A small plane needs a movable piece of sole ahead of its cutting edge, to open and close the gap that shavings pass through. It slides in a recess 27.4 wide and 2.5 deep with 4 mm front corners, and an M4 stud from above clamps it with about 600 N. Measured from the stud's axis at its forward position, the recess ends 11 mm ahead, the gap must begin 16 mm behind, and a pocket 8.4 wide and 8.2 deep from the sole runs from 9.1 behind to 4 ahead and has to stop the piece after 5.1 mm of travel; the stud's tip comes down to 3 mm above the sole. Wood rubs on the underside, and 1,500 are needed a year.

The piece must slide without rattle, stop at both ends and finish level with the sole around it. I mill it from 6061-T6 bar, with both guided flanks cut in one set-up. It is lapped while clamped in its own body, so the two stay a numbered pair. Anodising follows, with the seat masked.

The plate is 2.5 thick and 27.3 wide, which leaves 0.1 mm of play. It ends 10.5 mm ahead of the stud, 0.5 short of the recess, so the boss makes the stop and not the plate.

The pocket is 13.1 mm long. Less 5.1 of travel, that gives a round boss of 8 mm. It stands 8 mm above the sole, so the stud gets 5 mm of thread where the plate alone would give under 2. The hole is blind and leaves 0.8 mm of floor, so the sole stays whole. Its last millimetre is milled flat, because the point of a 3.3 mm drill is 1 mm long and would break through.

A 1.5 mm chamfer on the upper rear edge opens the way for shavings and leaves 1 mm of upright edge at the wood.

The part in OpenSCAD (millimetres):

```openscad
// Toe.

$fn = 96;

M4 = 4;
M4_PITCH = 0.7;
INNER_W = 27.4;
TOE_X = 15;
KNOB_X = 31;
TOE_T = 2.5;
TOE_END = 41.5;
TOE_R = 4;
TOE_RAMP = 1.5;
TOE_PLAY = 0.1;
BOSS_D = 8;
BOSS_TOP = 8;
BOSS_FLOOR = 0.8;
BOSS_TAP = 1.9;

rear = TOE_X - KNOB_X;
front = TOE_END - KNOB_X;
width = INNER_W - TOE_PLAY;
eps = 0.01;

// Plate outline from x = back to the rounded front corners.
module outline(back) {
    hull() {
        translate([back, -width / 2])
            square([front - TOE_R - back, width]);
        for (side = [-1, 1])
            translate([front - TOE_R, side * (width / 2 - TOE_R)])
                circle(r = TOE_R);
    }
}

// Plate with a ramp along its top rear edge.
module toe() {
    hull() {
        linear_extrude(TOE_T - TOE_RAMP) outline(rear);
        linear_extrude(TOE_T) outline(rear + TOE_RAMP);
    }
}

module boss() {
    cylinder(d = BOSS_D, h = BOSS_TOP);
}

// Blind tap hole with a clearance bore above it.
module screw_hole() {
    translate([0, 0, BOSS_FLOOR])
        cylinder(d = M4 - M4_PITCH, h = BOSS_TOP - BOSS_FLOOR);
    translate([0, 0, BOSS_TAP])
        cylinder(d = M4, h = BOSS_TOP - BOSS_TAP + eps);
}

difference() {
    union() {
        toe();
        boss();
    }
    screw_hole();
}
```
